- The thumb must feel where a two-speed crane button passes from slow to fast. This part rides across the button's pusher, lands on a fixed deck and brings in an extra spring.
- Pusher: a plate 4.4 mm thick with a window 4.4 mm wide and 10.5 mm high. From 3.7 to 6.3 mm above the sill the window widens to 5.7 mm, to let the part in.
- Spring: stands on the part, under the window's top. It is 4 mm outside and 3.1 mm inside, and needs 8.5 mm at rest. It presses with 3.5 N, and 5 N at full stroke.
- Deck: 4.7 mm below the sill at rest; the pusher travels 6 mm. The pusher's slot in the deck is 5.9 mm wide at the mouth.
- Beside the plate, ribs stand 3 mm either side of the part's centre.
- Live 250 V strips lie flush in the deck, 4 mm either side of that centre and, at one end, from 6 mm out.
- −15 to +60 °C, dry. 80,000 a year.

The spring takes 8.5 mm of the 10.5 mm window, which leaves 2 mm for the bar's thickness. It then rests on the sill with the spring already loaded, so the force steps up the moment it lands.

The middle is waisted to 4.1 mm over a length of 4.8 mm and slides in the window. The ends are 5.4 mm wide: they pass the 5.7 mm opening but not the 4.4 mm window. In use the bar lifts only 6 − 4.7 = 1.3 mm, so its top reaches 3.3 mm and stays below the opening.

At 11 mm long, each end lands on about 2.5 mm of deck and stops 0.5 mm short of the live strip. Metal there would nearly bridge the strips, so the bar is flame-retardant PBT. Bending is slight: (5 x 5.9 / 4) / (4.1 x 2² / 6) = 2.7 MPa.

A 2.4 mm pip, moulded on, keeps the spring centred.

The model, in FreeCAD:

```python
"""Step bar."""

import math
import FreeCAD as App
import Part
from FreeCAD import Vector

DRAFT = 0.6
PUSHER_T = 4.4
BRIDGE_W = 5.4
WAIST = 4.1
BAR_T = 2
PIP_D = 2.4
PIP_H = 0.5


def waisted(length, thickness):
    """The bar without its pip. Its waist runs in the pusher's window."""
    flat = Part.makeBox(BRIDGE_W, length, thickness, Vector(-BRIDGE_W / 2, -length / 2, 0))
    notch_l = PUSHER_T + 0.4
    for x in (-WAIST / 2 - 2, WAIST / 2):
        flat = flat.cut(Part.makeBox(2, notch_l, thickness, Vector(x, -notch_l / 2, 0)))
    upright = [e for e in flat.Edges if e.BoundBox.ZLength > thickness / 2]
    return flat.makeFillet(0.3, upright)


bar = waisted(11, BAR_T)
pip_top_r = PIP_D / 2 - PIP_H * math.tan(math.radians(DRAFT))
pip = Part.makeCone(PIP_D / 2, pip_top_r, PIP_H, Vector(0, 0, BAR_T))

result = bar.fuse(pip).removeSplitter()
Part.show(result)
```
